At the rear of a server board, midway up, a block centres the board on the midplane's guide blade and supports the inner edges of add-in cards on both sides.

Datum: the front one of two M3 threads, in standoffs under the 2.4 mm board, y toward the rear, z up the server from the middle line, heights from the board's face.

- The second thread is at y = 84.5.
- Guide blade: 9.6 mm thick, starting 6 mm above the board. Its tip is at y = 70 when home, and it may arrive 2 mm off along z, either way.
- Push at the blade, along z: 54 N, enough to lift the rear end of an 11 kg server, which is half its weight.
- Cards: undersides at 26.6 mm, edges at z = 10.5 and beyond on either side, from y = 32 to 90.
- A lower card, 10 mm above the board, has its edge at z = 13.5, from y = 11 to 77.
- The cover is at 40.6 mm.
- Warm exhaust air, up to 55 °C. Must not conduct.
- 30,000 a year.

An insulating part with a fork, card rests and feet in one piece suits moulding. I use PC-ABS V0 in a two-plate mould that opens square to the board, so its tall walls are drafted that way.

The body is a hollow box, 14.6 mm wide and 38.6 mm high, cored from the board's side to walls near 2 mm. At its rear the side walls run on as a fork. The throat is 10 mm wide for the 9.6 mm blade, and the mouth flares to 14.6 mm, which catches a blade 2.5 mm off centre. The prongs stand out 12 mm. With a mean thickness of 1.9 mm, 54 N at their ends gives about 28 MPa, a little over half of PC-ABS's yield stress near 50 MPa. That lasts only on the way in: once home, the blade bears within 6 mm of their roots, which halves it.

Four ribs beside the box stop at 26.6 mm. At their tops they reach 12.7 mm from the middle line, so a card's edge lies on them by 2.2 mm.

Two feet, 2 mm thick, take the screws in 3.4 mm holes. The rear foot lies below the guide blade.

CAD program (CadQuery, mm):

```python
"""Guide block. Carries the cards' inner edges; its fork finds the midplane's guide blade.

Heights run along x, from the board's face at x = 8.4. The front thread is at y = 370, the middle line at z = 191.
"""

import cadquery as cq

HEIGHT = 382
MID = HEIGHT / 2
WALL = 2
DRAFT = 0.6
BOARD_X, BOARD_T, CARD_T = 6, 2.4, 1.6
TOP = BOARD_X + BOARD_T
MEZZ_X = TOP + 25 + CARD_T
BLOCK_SCREWS = [(370, 0), (454.5, 0)]  # y, z from MID


def side(x):
    """Sketch plane in y, z, with z measured from MID; it looks toward +x."""
    return cq.Workplane("YZ", origin=(x, 0, MID))


# Spine, with a fork of two flared prongs at its end
spine = side(TOP).center(414, 0).rect(48, 14.6).extrude(47 - TOP, taper=DRAFT)
prong = (
    side(TOP)
    .polyline([(436, -7.3), (450, -7.3), (444, -5), (436, -5)])
    .close()
    .extrude(47 - TOP, taper=DRAFT)
)
flare = (
    side(TOP)
    .polyline([(436, -5.4), (450, -9.2), (450, -7.3), (447, -6.15)])
    .close()
    .extrude(47 - TOP, taper=DRAFT)
)
prong = prong.union(flare)
block = spine.union(prong).union(prong.mirror("XY", (0, 0, MID)))

# Hollow underside and the notch across the top
pocket = side(TOP).center(413.9, 0).rect(43.8, 10.6).extrude(45 - TOP, taper=DRAFT)
notch = side(47).center(414, 0).rect(4, 16).extrude(-0.8)
block = block.cut(pocket).cut(notch)

# Ribs up to the mezzanine
ribs = (
    side(TOP)
    .pushPoints([(y + 1.1, z) for z in (-9.75, 9.75) for y in (406, 432)])
    .rect(2.2, 6.5)
    .extrude(MEZZ_X - TOP, taper=DRAFT)
)
block = block.union(ribs)

# Screw feet
for y0, y1, width in [(364, 391, 20), (437, 459, 16)]:
    foot = (
        side(TOP)
        .center((y0 + y1) / 2, 0)
        .rect(y1 - y0, width)
        .extrude(WALL)
        .edges("|X")
        .fillet(1)
    )
    block = block.union(foot)

screw_holes = side(TOP).pushPoints(BLOCK_SCREWS).circle(3.4 / 2).extrude(WALL)
result = block.cut(screw_holes)
```
